Background: the blades of a folding propeller swing on two upright bushes. Held only at the bottom, the bushes would bend, so a link must tie their tops together.

Requirements
- Bush tops: spigots 4.75 mm in diameter and 1.9 mm high, 24 mm apart, each above a shoulder 5.8 mm across.
- An M3 screw with a 7 mm washer goes into each bush and must clamp the link on the shoulder.
- The link also retains a spring washer 12 mm across over each blade root, which is 15 mm across.
- Pull between the bushes: 600 N at 16,450 rpm.
- Keep the rotating mass low.
- 8,000 a year.

A flat link with two holes comes complete from one stamping die, in 2 mm 6061-T6.

The thickness follows from the spigot. At 2 mm the cap stands 0.1 mm above the 1.9 mm spigot, so the screw clamps the cap on the shoulder and not the washer on the bush. The blade's friction then comes from its spring, whatever torque the fitter uses.

Holes of 4.8 mm fit over the 4.75 mm spigots with little play, so the cap shares the pull. The eyes are 16.5 mm across and cover the whole blade root and its spring washer.

Between them the cap narrows to 8 mm to save mass. That waist is the weakest section: 600 / (8 × 2) = 38 MPa. Fillets of 4 mm lead into it.

CAD program (build123d, mm):

```python
"""Hub cap."""

from build123d import *

PIVOT_X = 12
CAP_T, CAP_EYE_D, CAP_WAIST, CAP_HOLE = 2, 16.5, 8, 4.8


def pair(x, y):
    return [(x, y), (-x, y)]


def cap_sketch():
    with BuildSketch() as cap:
        Rectangle(2 * PIVOT_X, CAP_WAIST)
        with Locations(*pair(PIVOT_X, 0)):
            Circle(CAP_EYE_D / 2)
        fillet([v for v in cap.vertices() if abs(v.X) < PIVOT_X], 4)
    return cap.sketch


with BuildPart() as cap:
    extrude(cap_sketch(), amount=CAP_T)
    with Locations(*pair(PIVOT_X, 0)):
        Hole(CAP_HOLE / 2)

result = cap.part
```
